Join a small motor to its nylon gear barrel; 20,000 a year. z runs outward from the motor's face, y up.

Motor: face 12 round, 10 across the flats in y, edges R0.3; boss 4 x 0.8; M1.6 threads 1.5 deep at x ±4.5. A 2.6 mm pinion turns on the axis from z 1.

Shim ring, steel, DIN 988, 10 x 5 x 0.2, outside 9.81 to 9.96: held with its outer face at z 2.4.

Barrel, 12 mm: stops at z 2.5 on the roofs of four notches, 4.2 wide, on x and y. Its fingers have an 11.06 bore and, at 45 degrees, windows 1.8 wide from z 1.1 to 2.5. Beyond is a groove from 10 to 10.8 diameter, ending at z 3.45; its outer wall begins at z 2.6, after a mouth that narrows from 11.06.

Clamp key, from below up to y −5.1: neck 1.6 wide, then a head 3.2 wide from z 0.7 to 1.6. It stops the motor sliding.

The gears are test-run before the joint is closed for good. Loads: 55 N upward at z 18.75; 0.046 N m.

The barrel is nylon, so this is moulded in PA6 and welded to it by ultrasound. An 11 mm tongue overlaps the groove's 10.8 wall by 0.2 and melts 0.6 deep. It ends at z 3.2, which leaves 0.25 mm as a trap for the melt.

For the test run, four barbs catch in the windows. Their catch faces are at z 1.8, 0.7 above the windows' edge, so they latch as the tongue meets its groove, and the weld then drives the barrel home. Four lugs, 4.1 wide, fill the notches and stop it at z 2.5.

A 4.04 mm recess pilots on the boss. Two 3 mm screws seat at z 1.5 and use all the thread. The upward load puts 55 × 18.75 / 4.7 = 220 N on the pair, about 49 MPa under each 2.4 mm head. That is the limit of this joint.

The lowest lug has a T-slot with 0.1 mm round the key. The shim presses in between four crush ribs, 0.3 wide, that reach in to 9.7 from the tongue's 10.2 bore, two at the top lug and two at the lowest. They grip the smallest ring by 0.11 and the largest by 0.26. The largest crushes about half of each rib and leaves 0.12 mm all round for the nylon to flow into; a 10 mm bore would leave only 0.02. In a plain 9.94 seat most rings would lie loose, by up to 0.13 mm. A plain 9.75 seat would grip every ring too, but the largest would spread it by up to 0.21, and the tongue above it has only 0.06 mm of play in the barrel's mouth.

The part in CadQuery (millimetres):

```python
"""Motor adapter."""

from math import degrees
import cadquery as cq

MOTOR_FLATS = 10
MOTOR_SCREWS = 9
MOTOR_THREAD_L = 1.5
WASHER_T = 0.2
WASHER_RIB_D, WASHER_RIB_W = 9.7, 0.3  # crush ribs: they grip any DIN 988 ring, 9.81 to 9.96
WASHER_RIB_ANGLES = (72, 108, 252, 288)  # at the top and lowest lugs, which back them
BARREL_D = 12
ADAPTER_D = 11
ADAPTER_T = 2.5
LUG_W = 4.1
NOTCH_R = 0.2
WELD_MOUTH = 0.1
WELD_DEPTH = 0.6
TONGUE_BORE = 10.2
TONGUE_Z = ADAPTER_T + WELD_MOUTH + WELD_DEPTH
LATCHES = 4
LATCH_ANGLE = 45
LATCH_Z = 1.1
BARB_W, BARB_H, BARB_LAND = 1.6, 0.13, 0.15  # the crests are concentric with the bore, and lift the fingers 0.1: under 4 % strain
BARB_Z = LATCH_Z + WELD_MOUTH + WELD_DEPTH  # they latch as the tongue meets its groove
PILOT_D, PILOT_L, ADAPTER_BORE = 4.04, 1, 3.4
ADAPTER_SCREW_L = 3
ADAPTER_HOLE, ADAPTER_SINK_D = 1.7, 2.5
ADAPTER_HEAD_Z = ADAPTER_SCREW_L - MOTOR_THREAD_L  # the screws take all of the motor's thread
GATE_WELL_D, GATE_WELL_H, GATE_WELL_AT = 1.6, 0.4, 3.5  # keep the gates' stubs off the motor's face
LEAD_IN = 0.3
WASHER_Z = 2.2
WASHER_FACE_Z = WASHER_Z + WASHER_T
KEY_NECK_W, KEY_HEAD_W, KEY_HEAD_L, KEY_Z = 1.6, 3.2, 0.9, 0.7  # a T-key in the adapter's lowest lug keeps the gearmotor from sliding
KEY_PLAY = 0.1  # all round, and to the motor, so that the clamp's squeeze on the motor passes it by
UP = (True, True, False)


def key_outline(root, play=0):
    """The clamp's T-key from above: x runs outward from the motor's face, and the neck begins at root."""
    return (
        cq.Sketch()
        .push([((root + KEY_Z) / 2, 0)])
        .rect(KEY_Z - root, KEY_NECK_W + 2 * play)
        .reset()
        .push([(KEY_Z + KEY_HEAD_L / 2, 0)])
        .rect(KEY_HEAD_L + 2 * play, KEY_HEAD_W + 2 * play)
        .reset()
        .clean()
    )


def key_slot(depth):
    """The room for that key, from the motor's lower flat downward."""
    roof = cq.Plane(origin=(0, -MOTOR_FLATS / 2, 0), xDir=(0, 0, 1), normal=(0, -1, 0))
    return cq.Workplane(roof).placeSketch(key_outline(0, KEY_PLAY)).extrude(depth)


def revolved(points, arc=360, start=0):
    """A profile of (radius, z) points, revolved about Z through arc degrees from start."""
    return (
        cq.Workplane("XZ")
        .polyline(points)
        .close()
        .revolve(arc, (0, 0), (0, 1))
        .rotate((0, 0, 0), (0, 0, 1), start)
    )


rim, crest, grip, bore = ADAPTER_D / 2, ADAPTER_D / 2 + BARB_H, WASHER_RIB_D / 2, TONGUE_BORE / 2
barb_arc, rib_arc, slot = degrees(BARB_W / crest), degrees(WASHER_RIB_W / grip), key_slot(BARREL_D)

# lugs
adapter = (
    cq.Workplane("XY")
    .box(BARREL_D, LUG_W, ADAPTER_T, centered=UP)
    .union(cq.Workplane("XY").box(LUG_W, BARREL_D, ADAPTER_T, centered=UP))
    .intersect(cq.Workplane("XY").circle(BARREL_D / 2).extrude(ADAPTER_T))
    .faces(">Z")
    .edges("%LINE")
    .chamfer(NOTCH_R)
)
adapter = adapter.union(cq.Workplane("XY").circle(rim).extrude(TONGUE_Z))

# the washer's seat, inside the tongue
adapter = adapter.cut(
    revolved([(0, WASHER_Z), (bore, WASHER_Z), (bore, TONGUE_Z - LEAD_IN), (bore + WELD_MOUTH, TONGUE_Z), (0, TONGUE_Z)])
)

# crush ribs, sloped on top to lead the washer in
rib = [(grip, WASHER_Z), (bore + WELD_MOUTH, WASHER_Z), (bore + WELD_MOUTH, ADAPTER_T), (grip, (WASHER_Z + WASHER_FACE_Z) / 2)]
for angle in WASHER_RIB_ANGLES:
    adapter = adapter.union(revolved(rib, rib_arc, angle - rib_arc / 2))

# barbs
barb = [(rim - BARB_H, BARB_Z), (crest, BARB_Z), (crest, BARB_Z + BARB_LAND), (rim, ADAPTER_T), (rim - BARB_H, ADAPTER_T)]
for angle in range(LATCH_ANGLE, 360, 360 // LATCHES):
    adapter = adapter.union(revolved(barb, barb_arc, angle - barb_arc / 2))

# pilots on the N20 boss
adapter = (
    adapter.faces("<Z")
    .workplane(origin=(0, 0, 0))
    .cboreHole(ADAPTER_BORE, PILOT_D, PILOT_L)
    .faces("<Z")
    .edges(cq.selectors.RadiusNthSelector(0))
    .chamfer(LEAD_IN)
)

adapter = (
    adapter.copyWorkplane(cq.Workplane("XY", origin=(0, 0, TONGUE_Z)))
    .rarray(MOTOR_SCREWS, 1, 2, 1)
    .cboreHole(ADAPTER_HOLE, ADAPTER_SINK_D, TONGUE_Z - ADAPTER_HEAD_Z)
)

# the tongue ends square beside the screws
adapter = adapter.cut(
    cq.Workplane("XY", origin=(0, 0, ADAPTER_T)).box(BARREL_D, ADAPTER_SINK_D, TONGUE_Z, centered=UP)
)

adapter = adapter.cut(
    cq.Workplane("XY").rarray(1, 2 * GATE_WELL_AT, 1, 2).circle(GATE_WELL_D / 2).extrude(GATE_WELL_H)
)
adapter = adapter.cut(slot)

result = adapter
```
